- Floor and rear wall of a control cabinet that stands on a bench's 60 mm front sill.
- Datum: cabinet's middle, bench's front face, top of sill.
- End walls, 2 mm thick, stand 1,356 mm apart over their outsides. The front's inner face is 136 mm before the datum; the roof's underside is 629 mm up. The rear face lies 120 mm behind the datum.
- Floor: M8 screws at ±190 and ±560 mm and an M6 earth screw at -635 mm, all 30 mm back. Door pivots, 15 mm over their heads, are screwed in from below at ±634.5 mm, 128 mm before the datum.
- Rear wall: six bosses carry about 30 kg of switchgear.
- M16 cable glands with nuts 22 mm across flats, near the top: pumps at -449, -408 and -367 mm; eight servo cables from 232 to 508 mm; 23 signal cables from -278 to 105 mm, mostly 15 mm apart.
- Copper dust; 200 a year.

Floor and rear wall are one sheet with a single bend. That saves a 1.35 m weld in the corner and keeps the two square while the rest is welded on. It is 2 mm DC01, laser cut, folded and coated after welding.

- **Size.** It is 1,352 mm long and fits between the end walls. The floor is 256 mm deep and the wall 629 mm high, so they meet the front and the roof from inside.
- **Cable holes.** All 34 are 16.2 mm and lie near the top, over their terminals. Pump and servo cables enter 590 mm up. Signal cables are too close for one row, as their nuts measure 25.4 mm over the corners. I alternate them between 565 and 600 mm, which leaves at least 27 mm within each row.
- **Pivot openings.** Two 24 mm cuts in the floor let the lower door pivots pass. They break through the front edge, because the pivots stand so close behind the front. Once the pivots are in, a self-adhesive patch of 40 x 30 mm closes each cut from below and keeps the copper dust out.
- **Floor screws.** Four 9 mm holes and one of 6.6 mm lie over the sill's centre line. The coating is kept off a 20 mm circle round the smaller one, on both faces, as the earth screw bonds cabinet and bench there.

The model, in FreeCAD:

```python
"""Cabinet back."""

import math

import FreeCAD as App
import Part
from FreeCAD import Vector

UP = Vector(0, 0, 1)
RIGHT = Vector(1, 0, 0)
BACK = Vector(0, 1, 0)
SIDES, UNITS = (-1, 1), ["Shear", "Punch", "Bender"]

CLEARANCE = {3: 3.4, 4: 4.5, 5: 5.5, 6: 6.6, 8: 9, 10: 11, 12: 13.5, 16: 17.5}
BENCH_H = 850
TUBE = 60
SILL_Z = 155  # top of the lower rails
LINTEL_Z = BENCH_H - TUBE  # underside of the upper rails
PACKING = 4
DOOR_PIVOT = 10
DOOR_GAP = 2
CABINET_L, CABINET_H, CABINET_T = 1356, LINTEL_Z - SILL_Z - PACKING, 2
CABINET_FRONT, CABINET_BACK = -138, 120
OPENING_W = 1293
OPENING_Z = 30
CABINET_DOORS = [Vector(s * (OPENING_W / 2 - DOOR_GAP - DOOR_PIVOT), CABINET_FRONT + DOOR_PIVOT, 0) for s in SIDES]
CABINET_SCREWS = [Vector(x, TUBE / 2, 0) for x in (-560, -190, 190, 560)]
PIVOT_WAY = 24
EARTH_SCREW = Vector(-635, TUBE / 2, 0)  # bonds cabinet and bench, on bare metal
DIN_RAIL_X = -210
DRIVES = [250 + 80 * k for k in range(4)]
SWITCHGEAR = {"Power terminal row": 165, "Earth terminal row": 50, "Signal terminal row": 210, "Rail end clip": 9.5}  # widths
TERMINALS = {"Power terminal row": (20, 8.2), "Signal terminal row": (42, 5)}  # ways and pitch
ROW_START = -315
RAIL_ROW = ["Power terminal row", "Earth terminal row", *["Signal terminal row"] * 2]


def piece_of(copy):
    return copy.rsplit("-", 1)[0]


def rail_copies():
    """The middle of each device along the rail: a row stands close, between end clips."""
    copies = {}
    x = DIN_RAIL_X + ROW_START
    for name in ("Rail end clip", *RAIL_ROW, "Rail end clip"):
        count, w = sum(piece_of(copy) == name for copy in copies), SWITCHGEAR[name]
        copies[f"{name}-{count + 1}"] = x + w / 2
        x += w
    return copies


ON_RAILS = rail_copies()


def tap(copy, first, count):
    """The middle of neighbouring terminals of a device, whose wires leave together."""
    ways, pitch = TERMINALS[piece_of(copy)]
    return ON_RAILS[copy] + (first + (count - ways) / 2) * pitch


POWER_FIELD = {"Bender pump": (6, 4), "Shear pump": (11, 4), "Punch pump": (16, 4)}  # first terminal, count
SIGNAL_FIELD = {  # terminal row, first terminal, count
    **{f"{unit} pedal": (row, first, 3) for unit, row, first in zip(UNITS, (2, 2, 1), (30, 33, 3))},
    **{f"{stop} stop home": (row, first, 3) for stop, row, first in (("Shear", 1, 6), ("Length", 1, 9), ("Cross", 2, 9), ("Bender", 1, 18))},
    **{f"{unit} {way} valve": (1, first + 3 * n, 3) for unit, first in zip(UNITS, (21, 27, 12)) for n, way in enumerate(("work", "return"))},
    **{f"{unit} screen": (1, first, 3) for unit, first in zip(UNITS, (36, 33, 39))},
    "Work lamp": (2, 0, 3), "Transducer": (2, 3, 3), "Warning lamp": (2, 6, 3),
    "Button box": (2, 12, 8), "Stroke switch": (2, 24, 4),
    "Index pin": (2, 27, 3),
    "Bender buttons": (2, 36, 6)}

ENTRY_D = 16
ENTRY_Z = (590, 565, 600)


def back_entry(x, z=ENTRY_Z[0]):
    return Vector(x, CABINET_BACK, z)


CABINET_ENTRIES = [
    *[back_entry(tap("Power terminal row-1", first, count)) for first, count in POWER_FIELD.values()],
    *[back_entry(tap(f"Signal terminal row-{row}", first, count), ENTRY_Z[1 + first % 2]) for row, first, count in SIGNAL_FIELD.values()],
    *[back_entry(x + s * 18) for x in DRIVES for s in SIDES]]


def folded(front, rear, top, t, x):
    """The section of sheet t thick, bent up at the rear with an inside radius of t."""
    def point(y, z):
        return Vector(x, y, z)

    def bend(radius):
        c = radius * math.cos(math.pi / 4)
        y, z = rear - 2 * t, 2 * t
        return Part.Arc(point(y, z - radius), point(y + c, z - c), point(y + radius, z)).toShape()

    def lines(*points):
        return [Part.LineSegment(a, b).toShape() for a, b in zip(points, points[1:])]

    wall = lines(point(rear, 2 * t), point(rear, top), point(rear - t, top), point(rear - t, 2 * t))
    floor = lines(point(rear - 2 * t, t), point(front, t), point(front, 0), point(rear - 2 * t, 0))
    return Part.Face(Part.Wire([bend(2 * t), *wall, bend(t), *floor]))


def holes(d, depth, places, way=UP):
    return [Part.makeCylinder(d / 2, depth, place, way) for place in places]


length = CABINET_L - 2 * CABINET_T
section = folded(CABINET_FRONT + CABINET_T, CABINET_BACK, CABINET_H - CABINET_T, CABINET_T, -length / 2)
back = section.extrude(RIGHT * length)
back = back.cut([
    *holes(CLEARANCE[8], CABINET_T, CABINET_SCREWS),
    *holes(CLEARANCE[6], CABINET_T, [EARTH_SCREW]),
    *holes(ENTRY_D + 0.2, CABINET_T, CABINET_ENTRIES, -BACK),
    *holes(PIVOT_WAY, OPENING_Z, CABINET_DOORS)])

result = back.removeSplitter()
Part.show(result)
```
